- The part backs up a tension screw that pushes a sliding motor plate and so tightens a toothed belt in a robot's wrist.
- Datum: the machined aluminium face on which the plate slides is z = 0; the plate's edge at mid-travel is y = 0, with y away from the plate.
- Motor plate: 7.94 mm thick, moves 3 mm either way.
- Screw: M5 × 35 hexagon screw, threaded to its head, with an M5 lock nut 8 mm across flats. It pushes square on the plate's edge, and a spanner reaches it from above.
- Place: solid face from y = 1 to y = 36, between two belt strands, 55 mm apart at their teeth.
- Load: about 900 N along the screw while the belt is set; afterwards the plate's own screws hold it.
- Dry, under a cover. 200 needed yearly.

A block with one thread is enough, so it is sawn from 15.875 × 9.525 mm flat bar in mild steel. Milling it from a larger block would add work and no function.

The M5 thread runs through the 15.9 mm width, three diameters long, at mid-thickness. That puts the screw 4.76 mm above the face. A nut 8 mm across flats measures 4.62 mm from centre to corner, so it just turns freely; in 8 mm bar, with the hole in the middle, its corners would hit the face. At this height the screw's tip also lands fully on the plate's edge.

The length of 44 mm leaves about 5.5 mm to the teeth of each belt strand. It gives room for two M5 screws 28 mm apart, one on each side of the thread, and their clamping force holds the 900 N by friction.

CAD program (FreeCAD, mm):

```python
"""Belt jack. Its screw pushes the motor plate to tighten the belt, and a nut locks it.
The origin lies on the face at the brief's y = 16, under the middle of the block; y points to the plate here, against the brief's y."""

import FreeCAD as App
import Part
from FreeCAD import Vector

CLEARANCE = {3: 3.4, 4: 4.5, 5: 5.5, 6: 6.6, 8: 9, 10: 11, 12: 13.5, 16: 17.5}  # ISO 273, medium

JACK = (44, 15.875, 9.525)
JACK_BOLTS = [(-14, 0), (14, 0)]
JACK_BOLT_SIZE = 5
JACK_HOLE = 5  # Threads stand at their major diameter

jack = Part.makeBox(*JACK, Vector(-JACK[0] / 2, -JACK[1] / 2, 0))

cuts = [Part.makeCylinder(CLEARANCE[JACK_BOLT_SIZE] / 2, JACK[2] + 2, Vector(x, y, -1)) for x, y in JACK_BOLTS]
cuts.append(Part.makeCylinder(JACK_HOLE / 2, JACK[1] + 2, Vector(0, -JACK[1] / 2 - 1, JACK[2] / 2), Vector(0, 1, 0)))

result = jack.cut(cuts)
Part.show(result)
```
